- A fixed pivot on a robot's elbow axis, on which a levelling crank turns.
- Datum: its seat, the floor of an 86 mm bore in the arm; outward positive.
- Nine M8 screws on a 66 mm circle pass through it and the arm into a reducer.
- The crank's hub begins 21 mm out. It holds a lip seal for a 30 mm shaft, 7 mm wide, then two tapered roller bearings of 20 mm bore.
- The bearing stack runs from 28.5 to 77.5 mm. An end cap with an M8 screw must draw it together.
- Load: up to 4.2 kN across the axis, 14 mm from the seat. The inner bearing's load centre is at 32 mm.
- 300 a year.

The load acts between the seat and the bearings, so the journal bends most at the inner bearing: 4.2 kN x 18 mm = 76 N m. On 20 mm that is 96 MPa, comfortable for C45.

I turn flange, neck and journal in one piece, which keeps the journal true to the seat. The flange is 10 mm thick and fits the 86 mm bore with 0.03 mm of play, so the bore centres it and the nine screws only clamp.

The neck is 30 mm for the seal's lip and ends at 28.5 mm as the shoulder for the first bearing. The seal in the hub must pass over the shoulder's rim when the crank goes on, and a sharp rim can cut or fold its lip. The rim therefore has a lead-in 1.5 mm long at 30 degrees to the axis, down to 28.3 mm. A seal of this size wants it to start at 27.5 mm or less, but a cone that deep would begin 26.3 mm out, too near the lip's track at about 26 mm. Rounding the cone's edges by 1 mm brings the start down to 27.1 mm instead, and leaves the bearing a flat 3.6 mm wide. A 3 mm cone strengthens the neck's root. The journal stops at 76.5 mm, 1 mm short of the bearing stack. The cap therefore presses on the bearing and not on the stub, and the M8 screw in the end can draw the whole stack tight.

The part in FreeCAD (millimetres):

```python
"""Crank stub. The crank's pivot, from its flange outward."""

import math
import FreeCAD as App
import Part
from FreeCAD import Vector

PITCH = {3: 0.5, 4: 0.7, 5: 0.8, 6: 1.0, 8: 1.25, 10: 1.5, 12: 1.75, 16: 2.0}
CLEAR = {3: 3.4, 4: 4.5, 5: 5.5, 6: 6.6, 8: 9, 10: 11, 16: 18}


def polar(radius, angle):
    return radius * math.cos(math.radians(angle)), radius * math.sin(math.radians(angle))


def ring(circle, count, start=0.0):
    return [polar(circle / 2, start + 360 * k / count) for k in range(count)]


LEAD = 0.5  # lead-in chamfer
FIT = 0.03  # a pilot is this much under its bore
DRILL_POINT = 140
CARRIER_BOLTS = ring(66, 9)
BEARING_D = 20
BEARING_W = 15
BEARING_GAP = 19
BEARING_SPAN = 2 * BEARING_W + BEARING_GAP
PIVOT_W = 64
SEAL_D = 30
CONE_SUNK = (PIVOT_W - BEARING_SPAN) / 2
STUB_X = -100
STUB_SEAT_D = 86
JOURNAL_R = (BEARING_D - 0.01) / 2
CRANK_OUT = -185
CRANK_IN = CRANK_OUT + PIVOT_W
STUB_FLANGE_T, STUB_NECK = 10, SEAL_D
SEAL_LEAD, SEAL_ROUND = 1.5, 1  # the cone that leads the seal's lip onto the neck, and the radius of its edges
STUB_RIM_R = STUB_NECK / 2 - SEAL_LEAD * math.tan(math.radians(30))
STUB_SHOULDER = STUB_X - CRANK_IN + CONE_SUNK
STUB_L, STUB_R = STUB_SHOULDER + BEARING_SPAN - 1, (STUB_SEAT_D - FIT) / 2
STUB_PROFILE = [(STUB_R - LEAD, 0), (STUB_R, LEAD), (STUB_R, STUB_FLANGE_T - LEAD), (STUB_R - LEAD, STUB_FLANGE_T), (STUB_NECK / 2 + 3, STUB_FLANGE_T), (STUB_NECK / 2, STUB_FLANGE_T + 3),
                (STUB_NECK / 2, STUB_SHOULDER - SEAL_LEAD, SEAL_ROUND), (STUB_RIM_R, STUB_SHOULDER, SEAL_ROUND), (JOURNAL_R, STUB_SHOULDER), (JOURNAL_R, STUB_L - 1), (JOURNAL_R - 1, STUB_L)]
TAP_D, TAP_DEPTH = 8, 17


def turned(profile):
    """Revolves (radius, height) or (radius, height, corner radius) about the Z axis."""
    points = [Vector(c[0], 0, c[1]) for c in profile]
    edges = []
    last = points[-1]
    for i, corner in enumerate(profile):
        p = points[i]
        if len(corner) > 2:
            radius = corner[2]
            a = (points[i - 1] - p).normalize()
            b = (points[(i + 1) % len(points)] - p).normalize()
            half = a.getAngle(b) / 2
            start = p + a * (radius / math.tan(half))
            middle = p + (a + b).normalize() * (radius / math.sin(half) - radius)
            end = p + b * (radius / math.tan(half))
            edges.append(Part.LineSegment(last, start).toShape())
            edges.append(Part.Arc(start, middle, end).toShape())
            last = end
        else:
            edges.append(Part.LineSegment(last, p).toShape())
            last = p
    face = Part.Face(Part.Wire(edges))
    return Part.makeSolid(face.revolve(Vector(0, 0, 0), Vector(0, 0, 1), 360))


stub = turned([(0, 0), *STUB_PROFILE, (0, STUB_L)])

# Clearance holes for the carrier's screws, through the flange
bolts = [Part.makeCylinder(CLEAR[8] / 2, STUB_FLANGE_T + 1, Vector(x, y, -0.5)) for x, y in CARRIER_BOLTS]

# Tapped hole in the journal's end; the core hole runs on below the thread
core = round(TAP_D - PITCH[TAP_D] + 0.01, 1) / 2
thread_end = STUB_L - TAP_DEPTH
drill_end = thread_end - 3 * PITCH[TAP_D]
tap = turned([(0, STUB_L + 0.5), (TAP_D / 2, STUB_L + 0.5), (TAP_D / 2, thread_end), (core, thread_end), (core, drill_end),
              (0, drill_end - core / math.tan(math.radians(DRILL_POINT / 2)))])

result = stub.cut(bolts + [tap])
Part.show(result)
```
